Behind two drawers of a cabinet, one sliding piece must lock both. Measure u forward from the back wall and z up from the cabinet's lower edge.

Drawer undersides are at z = 462 and 538. Under each is a 1.5 mm catch with an 8 mm wide opening from u = 14.3 to 27. A drawer shut late must still latch. Locked drawers may be pulled with 200 N.

Two guides, 2 mm thick with tops at z = 413 and 584, have 2.5 mm slots from the wall to u = 10.6 and from u = 14 to 22. A spring of 7.8 mm bore, on u = 18, presses down from the upper guide; it is 28 mm long when unlocked.

A door slides in from the front, its top at z = 446, and ends at u = 11.7. It must lift the piece by 8 mm to unlock, and be held home by it. The door has a slot 8 mm wide and 4.5 mm long at u = 18.5. Yearly need: 20,000.

Everything here happens in one vertical plane, so a flat blank of 2 mm S355 can hold every feature. It is blackened, which hardly changes its thickness in the guides' slots.

The spine is 10 mm wide. Two hooks stand 4 mm above the drawers' undersides when unlocked and 4 mm below them when locked. Their rear faces are upright, so a pull can't lift them. Their front faces slope at 30 degrees, and a late drawer lifts them. A 200 N pull between guides 171 mm apart bends the spine by 6.9 Nm, about 207 MPa.

A 7 mm prong on the upper hook guides the spring. Two lugs on either side of the lower guide allow 8 mm down and 2 mm up.

The foot has a 30 degree ramp. Even with the bar down, its toe is 1.5 mm above the door, so the door always runs under it. At the end, the foot's point dips 1.2 mm into the door's slot and holds it.

The model, in CadQuery:

```python
"""Cabinet lock bar."""

from math import radians, tan
import cadquery as cq

HEAVY = 2
CH_LEVELS, CAB_LEVELS = (208, 161, 114, 24), (538, 462)
BEHIND = 27  # room for the lock bar and the drawers' catches
DOOR_T = 18
DOOR_Z = 437
DOOR_TOP = DOOR_Z + DOOR_T / 2
BAR_W, BAR_PLAY, BAR_STROKE, BAR_OVER, SLOPE = 10, 0.3, 8, 2, 30
SPINE = BAR_PLAY + BAR_W
NOSE, NOSE_TIP, HOOK, NOSE_Z, ARM_UNDER, ARM_TOP = 16, 1, BEHIND - 1.5, 4, 9, 16  # the first three along u; the last three are heights above the drawer's underside, unlocked
SPRING_AT = 18
SPRING_L = 28
PRONG_W = 7
PRONG_L = SPRING_L + HEAVY + BAR_STROKE + 3
SPRUNG = (CH_LEVELS[-1] + ARM_TOP, CAB_LEVELS[0] + ARM_TOP)  # top of the hook that bears the spring: the second value is this bar's, the first another bar's
CAB_GUIDES = (SPRUNG[1] + SPRING_L + HEAVY, DOOR_Z - DOOR_T / 2 - BAR_STROKE - 7)
DETENT_AT, DETENT_H, TOE_LEAD = 18.5, 1.2, 1.5  # the cabinet bar's foot dips into a slot in the stowed door
DETENT_W = 2 * DETENT_H / tan(radians(SLOPE))


def lock_bar(levels, low, top, seat):
    """Spine, hooks and the spring's prong, in (distance from the back wall, height); drawn unlocked. A drawer that is shut late lifts the hook by its slope."""
    lead = NOSE_Z + (HOOK - NOSE - NOSE_TIP) * tan(radians(SLOPE))
    bar = cq.Workplane("XY", origin=(BAR_PLAY, low, 0)).rect(BAR_W, top - low, centered=False).extrude(HEAVY)
    for z in levels:
        hook = (
            cq.Workplane("XY", origin=(0, z, 0))
            .polyline([(SPINE, ARM_UNDER), (NOSE, ARM_UNDER), (NOSE, NOSE_Z), (NOSE + NOSE_TIP, NOSE_Z), (HOOK, lead), (HOOK, ARM_TOP), (SPINE, ARM_TOP)])
            .close()
            .extrude(HEAVY)
        )
        bar = bar.union(hook)
    prong = cq.Workplane("XY").center(SPRING_AT, seat + PRONG_L / 2).rect(PRONG_W, PRONG_L).extrude(HEAVY)
    return bar.union(prong)


guide, lug, rise = CAB_GUIDES[1], 4, DETENT_H + BAR_STROKE + TOE_LEAD
dip, toe = DOOR_TOP - DETENT_H, DETENT_AT + rise / tan(radians(SLOPE))
low = guide - HEAVY - BAR_OVER - lug

# Foot: the door lifts it by the ramp, and is held home by its point
foot = (
    cq.Workplane("XY")
    .polyline([(SPINE, DOOR_TOP), (DETENT_AT - DETENT_W / 2, DOOR_TOP), (DETENT_AT, dip), (toe, dip + rise), (toe, dip + rise + 2), (SPINE, dip + rise + 2)])
    .close()
    .extrude(HEAVY)
)
stops = (  # stops, on either side of the lower guide
    cq.Workplane("XY")
    .pushPoints([(SPINE, low), (SPINE, guide + BAR_STROKE)])
    .rect(lug, lug, centered=False)
    .extrude(HEAVY)
)

result = lock_bar(CAB_LEVELS, low, SPRUNG[1] + PRONG_L, SPRUNG[1]).union(foot).union(stops)
```
